This spindle turns a work platter at up to 50 rpm. Heights run from the lower side of its crossed roller bearing, 110 mm bore and 20 wide, up towards the platter. The platter rests on the bearing's inner ring at +20, enters with a 51.97 mm spigot 5 long, and is held by eight M8 screws on an 84 mm circle, at 30° and 60° in each quadrant. A 40 mm passage stays open throughout. At −41.5, twenty-four cam followers stand radially, with 8 mm studs 14 long and shoulders at 61 mm radius; the cam comes within 61.6 mm of the axis. A brake disc, bore 81, is held at −97.1 by twelve M6 screws on a 93 mm circle. The casting narrows to 114 mm between −77 and −89. An 80 mm lip seal runs from −117 to −125. The platter brings 7 kN, the brake 600 N·m. Oil surrounds the spindle and must not reach the platter's screws. We need 300 a year.

Everything hangs on one body, so I turn it from 42CrMo4, harden it where it wears and grind the seats. The 122 mm turret carries the followers 0.6 mm clear of the cam and gives the bearing its shoulder. Its 24 reamed seats are 15 mm deep; at their bottoms, on 46 mm radius, the pitch is 12 mm, which leaves 4 mm of metal between them.

The nose ends at +19.8, 0.2 mm short of the bearing's face, so the platter's screws clamp the inner ring and not the nose. An O-ring groove on a 102 mm circle runs outside those screws and keeps oil from them. Below the turret the body is 110 mm, 2 mm clear of the casting all round, and its end face seats the brake disc. The 80 mm neck has a 20° lead-in, 4 mm long, so the lip seal slides on unharmed.

CAD program (CadQuery, mm):

```python
"""Rotary spindle. Heights here run from 42 mm below the bearing's lower side, so they are 42 more than the brief's."""

from math import cos, radians, sin, tan
import cadquery as cq

EDGE = 0.5
PITCH = {3: 0.5, 4: 0.7, 5: 0.8, 6: 1, 8: 1.25, 10: 1.5, 16: 1.5, 20: 1.5}
REAR = -87
MAIN_BORE = 110
MAIN_LOW = 42
MAIN_TOP = 62
NIP = 0.2  # the nose ends this far short of the bearing's face, so the platter's screws clamp the inner ring
TURRET_D, TURRET_LOW, NECK_D, NOSE_SEAL_D = 122, -14, 80, 102
ROLLERS = 24
STUD_D = 8
STUD_L = 14
ECCENTRIC = 0.5
BRAKE_FACE = -55
DISC_GAP = 0.1
GLAND_W = 4
GROOVE_DEPTH = 2.3
NOSE = MAIN_TOP - NIP
DISC_AT = BRAKE_FACE - DISC_GAP
PLATTER_BORE = 40
SPIGOT_D = 52
SPIGOT_L = 5


def polar(r, angle):
    return r * cos(radians(angle)), r * sin(radians(angle))


def circle_of(d, count, start=0):
    return [polar(d / 2, start + 360 * k / count) for k in range(count)]


def tapped(level, points, d, depth, side=1):
    """Tapped holes with their tap drill, from a face at that level; side: 1 for a face looking up, -1 for down."""
    face = cq.Workplane("XY", origin=(0, 0, level))
    thread = face.pushPoints(points).circle(d / 2).extrude(-side * depth)
    pilot = face.pushPoints(points).circle((d - PITCH[d]) / 2).extrude(-side * (depth + 3 * PITCH[d]))
    return thread.union(pilot)


DISC_SCREWS = circle_of(93, 12)
NOSE_SCREWS = circle_of(84, 4, 30) + circle_of(84, 4, 60)

bore = PLATTER_BORE / 2
register = SPIGOT_D / 2
neck = NECK_D / 2
main = MAIN_BORE / 2
turret = TURRET_D / 2
seat = MAIN_TOP - SPIGOT_L - 1
lead = 4  # 20 degree lead-in for the lip seal

# The half section, its outside corners chamfered
part = (
    cq.Workplane("XZ")
    .polyline([
        (bore + EDGE, REAR),
        (neck - lead * tan(radians(20)), REAR),
        (neck, REAR + lead),
        (neck, DISC_AT),
        (main - EDGE, DISC_AT),
        (main, DISC_AT + EDGE),
        (main, TURRET_LOW),
        (turret - EDGE, TURRET_LOW),
        (turret, TURRET_LOW + EDGE),
        (turret, MAIN_LOW - EDGE),
        (turret - EDGE, MAIN_LOW),
        (main, MAIN_LOW),
        (main, NOSE - EDGE),
        (main - EDGE, NOSE),
        (register + EDGE, NOSE),
        (register, NOSE - EDGE),
        (register, seat),
        (bore + EDGE, seat),
        (bore, seat - EDGE),
        (bore, REAR + EDGE),
    ])
    .close()
    .revolve(360, (0, 0), (0, 1))
)

# its O-ring keeps the oil from the screws and the bore
groove = (
    cq.Workplane("XY", origin=(0, 0, MAIN_TOP - GROOVE_DEPTH))
    .circle(NOSE_SEAL_D / 2 + GLAND_W / 2)
    .circle(NOSE_SEAL_D / 2 - GLAND_W / 2)
    .extrude(GROOVE_DEPTH)
)
part = part.cut(groove)

# Nose screws
part = part.cut(tapped(NOSE, NOSE_SCREWS, 8, 15))

# Disc screws
part = part.cut(tapped(DISC_AT, DISC_SCREWS, 6, 13, -1))

# Follower seats
stud = cq.Workplane("YZ", origin=(TURRET_D / 2, 0, ECCENTRIC)).circle(STUD_D / 2).extrude(-(STUD_L + 1))
for k in range(ROLLERS):
    part = part.cut(stud.rotate((0, 0, 0), (0, 0, 1), 360 * k / ROLLERS))

result = part
```
